The front caster of a 4.5 kg floor robot has a 20 mm acetal wheel that must turn freely on this axle; dropping off a sill can put the robot's whole weight, 44 N, on it. Measured from the wheel's middle, the nylon fork's two cheeks reach from 9.5 to 11.2 mm on each side and have 2.45 mm holes in line, and the wheel's hub is 18.2 mm long with a 2.6 mm bore. The axle goes in from the left through a hole in the fork's skin, must not work loose amid grit and water, and is needed 300,000 times a year.

The wheel turns on the pin and the fork holds it, so one diameter can do both jobs. At 2.5 mm it is 0.05 mm over the fork's holes, which grip it, and 0.1 mm under the wheel's bore.

For strength I put the full 44 N in the middle of a 20.7 mm span: 228 N mm on a section modulus of 1.53 mm³ is about 150 MPa. Cold-worked C10C carries that, and in fact the hub spreads the load.

The length is 24 mm, so each end stands 0.8 mm beyond its cheek and the whole cheek bears on full diameter. Small chamfers, 0.3 mm long, lead the pin into the second hole. Wire cropped and chamfered on a header gives this shape with no turning. The pins are then nickel-plated, since bare C10C would rust in the wet and bind the wheel; 2.5 mm is the diameter over the plating.

CAD program (build123d, mm):

```python
"""Caster axle."""

from build123d import *

ADD = Mode.ADD


def lathe(profile, *places, mode=ADD, on=Plane.XY, arc=(0, 360)):
    """Revolves a profile of (r, z) about upright axes at the places."""
    ring = Solid.revolve(Face(Wire.make_polygon([(r, 0, z) for r, z in profile])), arc[1] - arc[0], Axis.Z).rotate(Axis.Z, arc[0])
    add([on.location * Pos(*at) * ring for at in places or [(0, 0)]], mode=mode)


CASTER_AXLE_HALF = 12
CASTER_AXLE_PROFILE = [(r, s * (CASTER_AXLE_HALF - back)) for s in (-1, 1) for r, back in ((0, 0), (1.05, 0), (1.25, 0.3))[::-s]]

with BuildPart() as axle:
    lathe(CASTER_AXLE_PROFILE)

result = axle.part
```
